A 30 W computer module, 100 by 87 mm, hangs beneath this heat sink in a racing quadcopter and is cooled by the wind of flight alone. With the module's centre as datum, x to the right and y forward in mm, its M3 screws come up at (±45, ±38) and reach 5.4 mm into the sink; a heat-conducting pad 77 by 84 mm, 0.6 mm thick, lies between them and should be squeezed to 0.5; and six rubber dampers at (±44, -56), (±63, -38) and (±63, 38) grip a 3 mm plate in 10 mm holes. A fixed frame lies 7.4 to 9.4 mm above the sink's underside, with a 6 mm bar along the centreline, a bar across from y = 5 to 11.5, and tabs forward of that to y = 23 between x = 20.5 and 33 on both sides. The opening in its rim reaches x = ±73, y = 49 and y = -65.5, less at the corners, and six hexagon standoffs, 5.5 mm across flats, carry it from below at (±41, -71), (±80, -33) and (±79, 38); the sink needs 2 mm of play from this frame and its standoffs, and we make 40 a year.

The dampers fix the base at 3 mm, and it spreads to 144 × 112.5 mm to reach them all. Its rear edge, at y = -65.5, clears the two standoffs behind it by 2.75 mm at a flat and 2.3 mm at a corner. An edge 1 mm further back would leave 1.75 and 1.3 mm, where 2 mm is needed. Fins 7 mm high stand on it, milled from solid 6061-T6. Top and fins offer about 0.038 m². At an assumed 50 W/m²K in flight, 30 W warms the sink 16 K.

The fins form two mirrored fields. They leave gaps for the frame's bars and tabs, with 2.5 mm clear at the closest places. Behind the cross bar, long fins 1.6 mm thick run fore and aft, and every second one turns outward in a chevron. The narrowest gaps are 2.7 mm, which a small end mill can cut.

Three millimetres is too thin for the module's screws, so four bosses rise to full fin height and hold 6.5 mm of thread. A recess 0.5 mm deep takes the pad: the module seats on metal round it, which sets the squeeze. With the pad in one piece it couldn't: the recess holds 3.3 cm³, the pad has 3.9 cm³, and a soft pad gives sideways but keeps its volume. So the pad is cut into seven strips 8 mm wide and 84 mm long, laid 3.5 mm apart over the same 77 mm, with the four outermost corners rounded to 6 mm: left square, these would lie 2 mm over the metal at the recess's round corners and hold the module up. The strips have 2.8 cm³, find room to spread, and once squeezed cover 87% of the pad's area.

CAD program (CadQuery, mm):

```python
"""Heat sink, underside on z = 0 and fins up. The module's centre is at x = 0, y = -48 here (MODULE_Y)."""

import cadquery as cq

BEAM_Y = -10


def pairs(*places):
    """Each place and its twin on the left."""
    return [(side * x, *rest) for x, *rest in places for side in (1, -1)]


def whole(half):
    """A symmetric outline from its right half."""
    return [*half, *((-x, y) for x, y in reversed(half) if x)]


MODULE_Y = -48
PAD_W, PAD_L, PAD_T, PAD_R, PAD_PLAY = 77, 84, 0.5, 6, 0.5  # the thermal pad, cut into seven strips with room to spread, lies in a recess of the sink
MODULE_SCREWS = pairs((45, MODULE_Y - 38), (45, MODULE_Y + 38))
SINK_T = 3
FIN_H = 7
SINK_HALF = [(72, -1), (72, -91), (48, -113.5)]  # the rear edge keeps 2.3 mm from the corners of the frame's standoffs
LONG_FINS, LONG_FIN_X, LONG_FIN_PITCH, LONG_FIN_T, LONG_FIN_REAR = 7, 6.3, 4.3, 1.6, -111
CROSS_FIN_Y, CROSS_FIN_PITCH, CROSS_FIN_T, CROSS_FIN_END, FIN_CORNER_R = -47, 8, 3, 70, 1.4
FRONT_FINS = [(5.5, 16.5, -32.5), (35.5, 70, -32.5), (5.5, 16.5, -25.5), (35.5, 70, -25.5), (5.5, 32, -18.5), (5.5, 32, -11.5), (5.5, 32, -4.5)]  # from x, to x, y
SINK_BOSS_L, SINK_BOSS_W, SINK_THREAD = 15, 10, 6.5
DAMPERS = pairs((44, -104), (63, -86), (63, BEAM_Y))
DAMPER_WAIST = 10


def elbow_fin(x, y):
    """A fin that runs forward at x and turns outward at y."""
    left, right, front, rear = x - LONG_FIN_T / 2, x + LONG_FIN_T / 2, y + CROSS_FIN_T / 2, y - CROSS_FIN_T / 2
    return (
        cq.Workplane("XY", origin=(0, 0, SINK_T))
        .polyline([(left, front), (left, LONG_FIN_REAR), (right, LONG_FIN_REAR), (right, rear), (CROSS_FIN_END, rear), (CROSS_FIN_END, front)])
        .close()
        .extrude(FIN_H)
        .edges("|Z").edges("not <Y").fillet(FIN_CORNER_R)
        .edges("|Z").edges("<Y").fillet(FIN_CORNER_R / 2)
    )


def straight_fins(places, length, width, angle=0):
    """Round-ended fins centred on the places."""
    return (
        cq.Workplane("XY", origin=(0, 0, SINK_T))
        .pushPoints(places)
        .slot2D(length, width, angle)
        .extrude(FIN_H)
    )


def all_fins():
    """Two mirrored fields of nested fins whose corners form a chevron, and the bosses over the computer's screws."""
    fins = straight_fins(MODULE_SCREWS[::2], SINK_BOSS_L, SINK_BOSS_W)
    for k in range(LONG_FINS):
        x, y = LONG_FIN_X + k * LONG_FIN_PITCH, CROSS_FIN_Y - k // 2 * CROSS_FIN_PITCH
        if k % 2:
            front = y - CROSS_FIN_T / 2 - (LONG_FIN_PITCH - LONG_FIN_T)
            fins = fins.union(straight_fins([(x, (front + LONG_FIN_REAR) / 2)], front - LONG_FIN_REAR, LONG_FIN_T, 90))
        else:
            fins = fins.union(elbow_fin(x, y))
    for start, end, y in FRONT_FINS:
        fins = fins.union(straight_fins([((start + end) / 2, y)], end - start, CROSS_FIN_T))
    return fins.mirror("YZ", union=True)


def drill(places, diameter, depth):
    """Round cutters from the underside up."""
    return cq.Workplane("XY").pushPoints(places).circle(diameter / 2).extrude(depth)


pad_recess = (
    cq.Workplane("XY")
    .center(0, MODULE_Y)
    .rect(PAD_W + 2 * PAD_PLAY, PAD_L + 2 * PAD_PLAY)
    .extrude(PAD_T)
    .edges("|Z").fillet(PAD_R + PAD_PLAY)
)

sink = (
    cq.Workplane("XY")
    .polyline(whole(SINK_HALF))
    .close()
    .extrude(SINK_T)
    .edges("|Z").fillet(4)
    .union(all_fins())
    .cut(drill(DAMPERS, DAMPER_WAIST, SINK_T + FIN_H))
    .cut(pad_recess)
    .cut(drill(MODULE_SCREWS, 3, SINK_THREAD))  # M3
    .cut(drill(MODULE_SCREWS, 2.5, SINK_THREAD + 1.5))
)

result = sink
```
